This part closes the top of a robot's base, over the waist gear. Heights are from the deck it sits on, and positions from the waist axis, y forward.

- **Deck:** 482 mm wide, from y −291 to 252. M10 × 50 screws pass through your part and the 19 mm deck into the base at x ±225, y −265, −110, 120 and 232; the left rear one is at (−246, −268), in an ear of the deck. Two M10 × 25 go into the deck alone at x ±225, y 38.
- **Inside:** a gear 305 mm across turns up to 58 mm, and a stop dog under it sweeps 328 mm. The pinion's housing at y −180, 108 mm across at its foot and 84 mm at its top, reaches 67 mm. A grease gun must get to it from behind, 49 mm up.
- **Above:** a cone with a 400 mm foot stands 86 mm up, on six M6 on a 384 mm circle. A 176 mm neck turns in the middle.
- **Lifting:** four M12 eyes at the sides carry the 375 kg robot.
- **Behind:** a cover 468 mm wide lies on the rear faces of the base and your part, up to 80 mm. The room inside it is 446 mm wide and ends 56 mm up. Its two upper M6 screws enter your part at x ±135, 69 mm up. It comes off for greasing.
- **Right:** a connector box on the deck's edge stands from x 241 outward, from y −220 to 20, up to 117 mm.

It gets washed down. Forty a year.

A hood with a stepped rim, bosses and lugs is a casting. I choose A356, sand cast on a cover core, because 40 a year won't pay for a die.

The rim is a 21 mm ledge. Counterbores 11 mm deep sink the M10 heads and leave 10 mm under them, so a 50 mm screw still has 21 mm in the base.

Inside the ledge the hood rises with 6 mm walls to a 10 mm roof, which gives the cone's M6 threads enough depth. The roof's underside is 76 mm up, 9 mm above the pinion's housing. Its middle is open by 210 mm for the neck.

Four lugs on the ledge take the lifting eyes, with 29 mm of M12 thread. A pad inside each lug feeds metal to the roof as it freezes. A 22 mm hole in the rear wall admits the grease gun.

A lifting eye has to seat on its collar. In a sink 30 mm wide and 10 mm deep, an M12 eye's 54 mm ring would meet the rim before its collar reached the floor. So each lug's face is milled flat, 1.6 mm deep at the thread, and flush set screws plug the threads between lifts. The slings pull across the threads, and two eyes may carry all 375 kg, which is 265 kg each with slings at 45°. So use swivel eyes rated for at least 300 kg in side pull. The connector box covers the right rear thread and must come off before any lift.

The rear cover's room reaches x ±223, but the hood's own rear wall is flat only to x ±200, which would let wash water in through a gap up to 35 mm high at each corner. So an ear at both rear corners carries the wall on to the ledge's corner, from the ledge to 78 mm up, 9 mm thick at its foot and 6 mm at its top. With the ears the wall is flat to x ±225, like the ledge under it, and at ±228 it is still within 0.4 mm of the cover's rim. Liquid gasket under that rim seals it.

The model, in build123d:

```python
"""Base top. Heights are from the floor: the deck's top lies at 719.05."""

import functools
import math
from collections import namedtuple
from build123d import *

UP = (Align.CENTER, Align.CENTER, Align.MIN)
DOWN = (Align.CENTER, Align.CENTER, Align.MAX)
CUT = Mode.SUBTRACT
DRAFT = 1.5
DOWEL_FLOAT = 1
PLATE_19 = 19.05
G_EIGHTH, G_QUARTER = 9.73, 13.157  # pipe threads
PITCH = {3: 0.5, 4: 0.7, 5: 0.8, 6: 1, 8: 1.25, 10: 1.5, 12: 1.75, 16: 2, 20: 1.5, 32: 1.5, 36: 1.5, 40: 1.5, G_EIGHTH: 0.907, G_QUARTER: 1.337}
HANDS = (1, -1)  # right side, left side
Bore = namedtuple("Bore", "places d depth kind through lead", defaults=(0,))


def drilled(places, d, depth, through=True):
    return Bore(places, d, depth, "drill", through)


def tapped(places, d, depth, through=False):
    return Bore(places, d, depth, "tap", through)


def sunk(places, d, depth):
    """A flat-bottomed counterbore or spot face."""
    return Bore(places, d, depth, "flat", False)


def at(x, y, z, way=(0, 0, 1)):
    """A place on a face, its z pointing out of the metal."""
    return Plane((x, y, z), z_dir=way).location


def spots(points, z, way=(0, 0, 1), hand=1):
    return [at(hand * x, y, z, way) for x, y in points]


def polar(radius, angle):
    return radius * math.cos(math.radians(angle)), radius * math.sin(math.radians(angle))


def circle(pcd, count, start=0):
    return [polar(pcd / 2, start + 360 * k / count) for k in range(count)]


def grid(across, along, x=0, y=0):
    return [(x + i * across / 2, y + j * along / 2) for i in (-1, 1) for j in (-1, 1)]


def moved(places, by):
    return [place * Pos(0, 0, by) for place in places]


def slot_plan(b):
    with BuildSketch() as plan:
        SlotCenterToCenter(DOWEL_FLOAT, b.d)
    return plan.face()


def slot_room(b):
    with BuildPart() as room:
        extrude(slot_plan(b), amount=b.depth + b.through, dir=BELOW)
        extrude(Pos(0, 0, -b.lead) * slot_plan(b), amount=1.5 * b.lead, taper=-45)
    return room.part


def drill(bores):
    """Cuts these holes in the piece being built. A blind thread runs out in its core hole."""
    for b in bores:
        if b.kind == "slot":
            add([place * slot_room(b) for place in b.places], mode=CUT)
            continue
        with Locations(*moved(b.places, 1)):
            Cylinder(b.d / 2, b.depth + 1 + b.through, align=DOWN, mode=CUT)
        if b.lead:
            with Locations(*moved(b.places, -2 * b.lead)):
                Cone(b.d / 2 - b.lead, b.d / 2 + 1.5 * b.lead, 2.5 * b.lead, align=UP, mode=CUT)
        if b.kind == "tap" and not b.through:
            with Locations(*moved(b.places, -b.depth)):
                Cylinder(round(b.d - PITCH[b.d] + 0.01, 1) / 2, 2 * PITCH[b.d], align=DOWN, mode=CUT)


def rect(x0, x1, y0, y1, r=0):
    return [(x0, y0, r), (x1, y0, r), (x1, y1, r), (x0, y1, r)]


def outline(corners, inset=0):
    """A sketch through (x, y, radius) corners that run counter-clockwise, drawn in by inset."""
    points, turns = [Vector(c[0], c[1]) for c in corners], []
    for k, corner in enumerate(corners):
        come, go = (points[k] - points[k - 1]).normalized(), (points[(k + 1) % len(points)] - points[k]).normalized()
        turn = math.atan2(come.cross(go).Z, come.dot(go))
        inward = Vector(-(come + go).Y, (come + go).X).normalized()
        tip = points[k] + inward * (inset / math.cos(turn / 2))
        r = max(corner[2] - math.copysign(1, turn) * inset, 2) if len(corner) > 2 and corner[2] else 0
        leg = r * abs(math.tan(turn / 2))
        turns.append((tip - come * leg, tip + inward * math.copysign(r / math.cos(turn / 2) - r, turn), tip + go * leg, r))
    with BuildSketch() as sketch:
        with BuildLine():
            for k, (start, middle, end, r) in enumerate(turns):
                Line(turns[k - 1][2], start)
                if r:
                    ThreePointArc(start, middle, end)
        make_face()
    face = sketch.face()
    return face if face.normal_at().Z > 0 else -face


def block(corners, z0, z1, draft=0, inset=0, edge=0):
    """The outline raised from z0 to z1, drawn in by the draft, with its far edge rounded."""
    with BuildPart() as body:
        face = Pos(0, 0, z0) * outline(corners, inset)
        extrude(face if z1 > z0 else -face, amount=abs(z1 - z0), taper=draft)
        if edge:
            fillet(body.faces().sort_by(Axis.Z)[-1 if z1 > z0 else 0].edges(), edge)
    return body.part


def post(points, d, z0, z1, mode=Mode.ADD):
    """Drafted round bosses that stand on z0 and are d across at z1."""
    spread = abs(z1 - z0) * math.tan(math.radians(2))
    with Locations(*[(x, y, min(z0, z1)) for x, y in points]):
        Cone(*(d / 2 + spread, d / 2)[:: 1 if z1 > z0 else -1], abs(z1 - z0), align=UP, mode=mode)


BACK = (-1, 0, 0)
BELOW = (0, 0, -1)
BASE_LOW, DECK_LOW, BASE_TOP = 480, 700, 805
DECK_TOP = DECK_LOW + PLATE_19
BASE_HALF, BASE_REAR, BASE_FRONT = 245, -298, 258
NOSE_D = 84
NIPPLE_AT = at(-NOSE_D / 2, 0, 68, BACK)  # greases the pinion's teeth
BASE_PLAN = rect(-BASE_HALF, BASE_HALF, BASE_REAR, BASE_FRONT, 20)
RECESS = 205
RIBS = (-265, -110, 120, 232)
CORNER_BOSS, CORNER_D = (-246, -268), 30  # takes the left rear screw
DECK_BOLTS = [CORNER_BOSS if (side, y) == (-1, RIBS[0]) else (side * 225, y) for side in HANDS for y in RIBS]
LEDGE_SCREWS = [(side * 225, 38) for side in HANDS]
COVER_HIGH = 660
REAR = Pos(0, BASE_REAR + (COVER_HIGH - BASE_LOW) * math.tan(math.radians(DRAFT)), COVER_HIGH) * Rot(90 - DRAFT, 0, 0)
COVER_SCREWS = grid(270, 256)
LEDGE, TOP_WALL, TOP_SKIN, LUGS = 740, 6, 10, (-215, 165)
TOP_INSET = (DECK_TOP - BASE_LOW) * math.tan(math.radians(DRAFT))
LUG_WIDE, FEED_PAD_IN, FEED_PAD_HIGH = 56, 193, 13  # a pad inside each lug feeds the top as it freezes
LUG_FACE = BASE_HALF - TOP_INSET - 3  # milled flat, so that a lifting eye seats on its collar
EAR_FRONT = -284  # behind this the rear wall runs on to the ledge's corners, and shuts the rear cover's room
CONE_SCREWS = circle(384, 6)
LUG_PLUGS = [at(side * LUG_FACE, y, 772, (side, 0, 0)) for side in HANDS for y in LUGS]  # for lifting eyes
BASE_TOP_HOLES = [drilled(spots(DECK_BOLTS + LEDGE_SCREWS, LEDGE), 11, LEDGE - DECK_TOP), sunk(spots(DECK_BOLTS + LEDGE_SCREWS, LEDGE), 17.5, 11), tapped(spots(CONE_SCREWS, BASE_TOP), 6, TOP_SKIN, True),
                  tapped([REAR * p for p in spots(COVER_SCREWS[1::2], 0)], 6, TOP_WALL, True), tapped(LUG_PLUGS, 12, 30, True),
                  drilled([REAR * at(0, DECK_LOW + NIPPLE_AT.position.Z - COVER_HIGH, 0)], 22, TOP_WALL)]  # behind the rear cover, for a grease gun


def side_rect(side, x0, x1, y0, y1, r):
    return rect(*sorted((side * x0, side * x1)), y0, y1, r)


def base_top_skin():
    with BuildPart() as skin:
        add(block(BASE_PLAN, DECK_TOP, BASE_TOP - 8, DRAFT, TOP_INSET))
        add(block(rect(-BASE_HALF, BASE_HALF, EAR_FRONT, BASE_FRONT), BASE_TOP, LEDGE, DRAFT), mode=CUT)  # leaves the ledge, and the ears behind it
        post([CORNER_BOSS], CORNER_D, DECK_TOP, LEDGE)
        add(block(rect(-RECESS - 15, RECESS + 15, BASE_REAR, BASE_FRONT, 20), DECK_TOP, BASE_TOP, DRAFT, TOP_INSET, 8))
        for side in HANDS:
            for y in LUGS:
                add(block(side_rect(side, 203, BASE_HALF - TOP_INSET - 0.6, y - LUG_WIDE / 2, y + LUG_WIDE / 2, 7), LEDGE, BASE_TOP - 8, DRAFT, edge=2))
    return skin.part


@functools.cache
def base_top_casting():
    with BuildPart() as top:
        add(base_top_skin())
        add(block(rect(-RECESS - 15, RECESS + 15, BASE_REAR, BASE_FRONT, 20), DECK_TOP, BASE_TOP - TOP_SKIN, DRAFT, TOP_INSET + TOP_WALL, 3), mode=CUT)
        for side in HANDS:
            for y in LUGS:
                add(block(side_rect(side, FEED_PAD_IN, RECESS + 12, y - LUG_WIDE / 2, y + LUG_WIDE / 2, 7), BASE_TOP - TOP_SKIN, BASE_TOP - TOP_SKIN - FEED_PAD_HIGH, 3, 2))
        post([(0, 0)], 210, BASE_TOP, BASE_TOP - TOP_SKIN, CUT)
    return top.part


with BuildPart() as top:
    add(base_top_casting())
    add([block(side_rect(side, LUG_FACE, BASE_HALF, y - LUG_WIDE / 2 - 1, y + LUG_WIDE / 2 + 1, 0), LEDGE + 1, BASE_TOP) for side in HANDS for y in LUGS], mode=CUT)
    drill(BASE_TOP_HOLES)

result = top.part
```
